Each vacuum nozzle runs on two small rear wheels, and each wheel needs its own axle: 300,000 a year. Measured outward from the nozzle's middle plane:

- The nozzle's plastic shells form a bearing, 4.3 mm across, in two walls: 41.5 to 43.3 mm and 45.8 to 49.7 mm. The axle is laid into the lower shell from above, with the wheel already on it, and the upper shell closes over it.
- The wheel's hub starts at 50 mm. Its blind hole is 3.94 mm across from 53.3 to 60.5 mm, with a tapered mouth before that.
- Inside the first wall there is free room in to 38 mm.

The wheel must not come off or wander sideways. Its tread is centred 54.5 mm out and may carry 60 N when someone leans on the wand. Floors can be damp.

The load hangs outside the bearing, so the pin works in bending: 60 N × 4.8 mm gives 290 N mm, and a 4 mm pin sees 290 / 6.3 = 46 MPa. That is easy for steel. I use cold-heading steel, which forms shank and head without cutting, and zinc plating against damp floors.

The shank is 18.5 mm long. Its last 6.4 mm press into the wheel's 3.94 mm hole with 0.06 mm of interference, so pin and wheel turn together. The end stops 0.8 mm short of the hole's floor, and a 0.4 mm rounded edge leads it in.

A 7 × 1.6 mm head sits inside the inner wall and keeps the wheel from pulling out. Between head and hub there are 8.8 mm for 8.2 mm of bearing, which leaves 0.6 mm of end play.

The part in FreeCAD (millimetres):

```python
"""Wheel pin. Z points outward; Z = 0 is the head's face toward the wheel, 41.2 mm from the nozzle's middle plane."""

import FreeCAD as App
import Part
from FreeCAD import Vector

PIN_D = 4
PIN_LENGTH = 18.5
PIN_HEAD = (7, 1.6)

r, head, high = PIN_D / 2, PIN_HEAD[0] / 2, PIN_HEAD[1]

pin = Part.makeCylinder(r, PIN_LENGTH)

body = Part.makeCylinder(head, high, Vector(0, 0, -high)).fuse(pin).removeSplitter()

# The outer rim at each end
rims = [
    e
    for e in body.Edges
    if len(e.Vertexes) == 1
    and (abs(e.Vertexes[0].Z + high) < 1e-4 or abs(e.Vertexes[0].Z - PIN_LENGTH) < 1e-4)
]

result = body.makeFillet(0.4, rims)
Part.show(result)
```
